An empty exoskeleton of about 12 kg hangs on a display stand by a steady bar that lies in an open jaw. This hand-turned piece presses down on the bar, so that a jolt can't lift it over the jaw's lip.

- Datum: the flat on top of the bar, 10 mm below which lies the jaw's floor.
- The jaw's roof is 3.4 mm above the flat, and its top face 14 mm above it.
- An upright M8 hole is tapped through between those two faces.
- To take the frame off, the bar must rise by at least 3.2 mm.
- Pressing force: about 500 N, by hand and without tools.
- Staff and visitors turn it many times a day, indoors.
- Above the jaw there is free room.
- 150 a year.

Thread and grip are one piece, turned from 17 mm drawn bar of 42CrMo4. Nothing can work loose between them, and the grip keeps the bar's own diameter, so only its ends need cutting.

The shank is M8 to suit the jaw, threaded over 27 mm, with a 1 mm chamfer at the tip that leads it in. A hand turns a 17 mm grip with about 1 N m, which presses with 1 / (0.2 × 0.008) = 625 N, a little above what is asked.

The grip starts 33 mm from the tip. When the tip bears on the bar, the grip is still 19 mm above the jaw, so it can't touch down first. Its 71 mm give most of a hand something to hold. A cone leads from the shank to the grip, and the top edge has a 2 mm chamfer for the palm.

Three turns back, at 1.25 mm each, free the bar.

CAD program (CadQuery, mm):

```python
"""Clamp screw."""

import cadquery as cq

GRIP_D = 17
GRIP_L = 71
CLAMP_L = 33


def clamp_screw_profile():
    r, top = GRIP_D / 2, CLAMP_L + GRIP_L
    return [(3, 0), (4, 1), (4, CLAMP_L - 3), (r - 1, CLAMP_L), (r, CLAMP_L + 1), (r, top - 2), (r - 2, top)]


screw = (
    cq.Workplane("XZ")
    .polyline([(0, 0), *clamp_screw_profile(), (0, CLAMP_L + GRIP_L)])
    .close()
    .revolve(360, (0, 0), (0, 1))
)

result = screw
```
